A 100 W servo motor lifts a robot's load through a toothed belt, and this is its shaft. Datum: the motor's mounting face, z positive to the rear.
- Front bearing 8 x 19 x 6, from z = −2 to 4; rear bearing 8 x 16 x 5, from 38 to 43.
- Magnet rotor, bore 10, bonded from z = 8.5 to 33.5.
- Resolver rotor, bore 6, bonded from z = 45.2, 6.4 long.
- Brake hub, bore 6 with a flat 2.5 from the axis, between z = 53 and 61.5; 0.32 N m.
- Pulley, bore 8 with a keyway for a 2 x 2 x 8 key, from z = −13.7 to −2, where it bears on the front bearing's inner ring. It must be clamped there by an M3 screw and a washer.
- Belt: 90 N sideways at z = −10.4; peak torque 0.9 N m.
- Up to 5,500 rpm, reversing; 1,500 a year.

Bearing seats, rotor and resolver must run true to each other, so the shaft is turned from C45 and its seats are ground. It is 75 mm long.

The belt's 90 N acts 11.4 mm from the middle of the front bearing. That is 1.03 N m, or 20 MPa in an 8 mm shaft, so the bearings' bore sets the size. The nose is 7.98 mm and has no shoulder of its own, because the pulley is to push on the inner ring. It ends 0.2 inside the pulley's face, so the M3 end screw clamps the pulley and not the shaft.

A 10 mm step stops the front bearing, and a 12 mm collar, 3 long, sets the rotor's place. The rotor's seat is 9.95 and the resolver's 5.95, which leaves room for adhesive. The keyseat is 1.2 deep and leaves 1.3 mm over the M3 thread. A flat 8.5 long at the tail drives the brake.

The model, in build123d:

```python
"""Lift motor shaft."""

import functools
import math
from dataclasses import dataclass
from build123d import *

SLIP = 0.02
BOND = 0.05
NIP = 0.1
EDGE = 0.5
PITCH = {2.5: 0.45, 3: 0.5, 4: 0.7, 5: 0.8, 6: 1, 8: 1.25}
UP = (0, 0, 1)
ON_TOP = (Align.CENTER, Align.CENTER, Align.MIN)


@dataclass
class Holes:
    """Like holes. kind: "drill", "flat" (a counterbore), "ream", "tap" or "sink" (for a countersunk head)."""
    name: str
    spots: list
    along: tuple
    d: float
    depth: float
    kind: str = "drill"
    through: bool = False
    fine: float = 0
    mouth: float = 0  # its chamfer

    @property
    def pitch(self):
        return self.fine or PITCH[self.d]

    @property
    def core(self):
        return round(self.d - self.pitch, 2)

    @property
    def core_depth(self):
        return self.depth + (0 if self.through else 2 * self.pitch)


def tapped(name, spots, along, screw, depth, through=False, fine=0):
    return Holes(name, spots, along, screw, depth, "tap", through, fine)


@dataclass(frozen=True)
class Bearing:
    bore: float
    od: float
    width: float
    inner: float  # outside of the inner ring, or the rollers' circle


B688 = Bearing(8, 16, 5, 10.6)
B698 = Bearing(8, 19, 6, 11.5)
B30_8 = Bearing(8, 22, 11, 12.4)


@dataclass(frozen=True)
class Key:
    """A parallel key DIN 6885 A."""
    wide: float
    long: float
    seat: float  # its depth in the shaft


SMALL_KEY = Key(2, 8, 1.2)
FLAT_DEEP = 0.5


@dataclass(frozen=True)
class Connector:
    """A socket on the side of a motor."""
    high: float
    wide: float
    angle: float
    stub: float


BELL_SPIGOT = 7
BELL_COLLAR = 8
RESOLVER_BORE = 6
RESOLVER_LONG = 7
LID_T = 0.8
POWER_SOCKET, RESOLVER_SOCKET = Connector(5, 13, -13, 2.6), Connector(4.5, 8, 20, 3)  # one row of four pins at 3 mm, on the housing; two rows of four at 1.5, on the bell
SOCKET_STUB = 4


@dataclass(frozen=True)
class Motor:
    od: float
    stator: float
    stator_bore: float
    stack: float
    end_turns: float
    rotor_bore: float
    bearing: Bearing
    front_bearing: Bearing
    pilot: float
    flange: float
    flats: float
    pcd: float
    angles: tuple

    @property
    def front(self):  # inner face of the front bearing
        return self.bearing.width - 1

    @property
    def stack_z(self):
        return self.front + 1 + self.end_turns

    @property
    def bell_z(self):
        return self.stack_z + self.stack + self.end_turns + 1

    @property
    def joint_z(self):  # where housing and bell meet
        return self.bell_z + BELL_SPIGOT + self.bearing.width - 5

    @property
    def length(self):
        return self.joint_z + BELL_COLLAR

    @property
    def resolver_z(self):
        return self.length - LID_T - RESOLVER_LONG

    @property
    def sockets(self):  # with their heights: at the rear end turns, and at the resolver
        return {POWER_SOCKET: self.bell_z - SOCKET_STUB / 2 - 0.2, RESOLVER_SOCKET: self.length - BELL_COLLAR / 2}


MOTOR_100 = Motor(38, 35, 19, 25, 3.5, 10, B688, B698, 35, 49.8, 38.4, 44, (45, 135, 225, 315))
END_SCREW = 3
ARM2_TOP = 331


@dataclass(frozen=True)
class Belt:
    pitch: int
    wide: float
    teeth: int
    first: int
    second: int

    @property
    def radii(self):
        return [n * self.pitch / (2 * math.pi) for n in (self.first, self.second)]

    @functools.cached_property
    def centres(self):
        (r1, r2), c = self.radii, self.pitch * self.teeth / 2
        for _ in range(30):
            a = math.asin((r1 - r2) / c)
            c = (self.pitch * self.teeth - r1 * (math.pi + 2 * a) - r2 * (math.pi - 2 * a)) / (2 * math.cos(a))
        return c

    @property
    def slope(self):
        return math.asin((self.radii[0] - self.radii[1]) / self.centres)

    @property
    def grooves(self):
        """Angle of one groove on each pulley, from the line between them."""
        top, run = math.pi / 2 - self.slope, self.centres * math.cos(self.slope)
        return math.degrees(top + self.pitch / 2 / self.radii[0]), math.degrees(top - (self.pitch / 2 - run) % self.pitch / self.radii[1])


LIFT_BELT = Belt(3, 6, 49, 24, 24)
PULLEY_FLANGE = 0.8
PULLEY_PLAY = 0.3
NUT_T = 4
BRACKET_T = 12
BRACKET_TOP = ARM2_TOP + BRACKET_T
SCREW_BEARING_Z = ARM2_TOP + NUT_T
SCREW_BEARING_TOP = SCREW_BEARING_Z + B30_8.width
SCREW_BOSS_TOP = SCREW_BEARING_TOP + 1
LIFT_SEAT_T = 19
LIFT_BELT_Z = SCREW_BOSS_TOP + EDGE + PULLEY_FLANGE + PULLEY_PLAY + LIFT_BELT.wide / 2


def turned(*corners):
    """A body of revolution from the corners of its half section: diameter, height, and a chamfer where there is one."""
    with BuildPart() as body:
        with BuildSketch(Plane.XZ) as half:
            Polygon(*[(d / 2, z) for d, z, *_ in corners], align=None)
            for d, z, *size in corners:
                if size:
                    chamfer(half.vertices().sort_by_distance((d / 2, z, 0))[0], size[0])
        revolve(axis=Axis.Z)
    return body.part


def drill(*sets):
    """Cuts sets of holes into the part that is being built."""
    for h in sets:
        with Locations(*[Plane(at, z_dir=h.along).location for at in h.spots]):
            Cylinder(h.d / 2, h.depth, align=ON_TOP, mode=Mode.SUBTRACT)
            if h.kind == "tap" and not h.through:
                Cylinder(h.core / 2, h.core_depth, align=ON_TOP, mode=Mode.SUBTRACT)
            if h.kind == "sink":
                Cone(h.d, h.d / 2, h.d / 2, align=ON_TOP, mode=Mode.SUBTRACT)
            if h.mouth:
                Cone(h.d / 2 + h.mouth, h.d / 2, h.mouth, align=ON_TOP, mode=Mode.SUBTRACT)


def cut_flat(d, low, high):
    """The flat that drives the brake's hub, on the +x side of the shaft."""
    with Locations((d - FLAT_DEEP, 0, low)):
        Box(d, d, high - low, align=ON_TOP, mode=Mode.SUBTRACT)


def motor_shaft(m, nose, tail=0):
    """The rotor's shaft between its two bearings, with a drive end and a seat for the resolver."""
    journal, seat, collar, end = m.bearing.bore, m.rotor_bore - BOND, m.rotor_bore + 2, m.length + (tail or -LID_T - 0.4)
    return turned(*nose, (journal, m.front), (m.rotor_bore, m.front), (m.rotor_bore, m.stack_z - 3), (collar, m.stack_z - 3), (collar, m.stack_z), (seat, m.stack_z),
                  (seat, m.bell_z, 0.2), (journal, m.bell_z), (journal, m.resolver_z, 0.3), (RESOLVER_BORE - BOND, m.resolver_z), (RESOLVER_BORE - BOND, end, 0.3), (0, end))


def end_hole(tip):
    return tapped("end screw", [(0, 0, tip)], UP, END_SCREW, 2 * END_SCREW + 0.5)


LIFT_MOTOR_Z = BRACKET_TOP + LIFT_SEAT_T
BRAKE_SHAFT = 8.5
LIFT_SHOULDER, LIFT_PULLEY_Z = MOTOR_100.front - B698.width, LIFT_BELT_Z - LIFT_BELT.wide / 2 - PULLEY_PLAY  # the pulley bears on the front bearing's inner ring
LIFT_TIP = LIFT_PULLEY_Z - LIFT_MOTOR_Z + 2 * NIP
LIFT_KEY_Z = LIFT_TIP + SMALL_KEY.long / 2 + 1
BRAKE_FLATS = [(RESOLVER_BORE, MOTOR_100.length, MOTOR_100.length + BRAKE_SHAFT)]


def with_flats(shaft, flats):
    with BuildPart() as body:
        add(shaft)
        for flat in flats:
            cut_flat(*flat)
    return body.part


def key_blank(key):
    with BuildPart() as body:
        with BuildSketch():
            SlotOverall(key.long, key.wide)
        extrude(amount=key.wide)
    return body.part


def key_seat(key, d, z):
    """The floor of a keyseat on the +y side of a shaft."""
    return Plane((0, d / 2 - key.seat, z), x_dir=UP, z_dir=(0, 1, 0)).location


def cut_keyseat(key, d, z):
    add(key_seat(key, d, z) * key_blank(key), mode=Mode.SUBTRACT)


nose = B698.bore - SLIP
with BuildPart() as shaft:
    add(with_flats(motor_shaft(MOTOR_100, [(0, LIFT_TIP), (nose, LIFT_TIP, 0.3), (nose, LIFT_SHOULDER), (B698.bore, LIFT_SHOULDER)], BRAKE_SHAFT), BRAKE_FLATS))
    cut_keyseat(SMALL_KEY, B698.bore, LIFT_KEY_Z)
    drill(end_hole(LIFT_TIP))

result = shaft.part
```
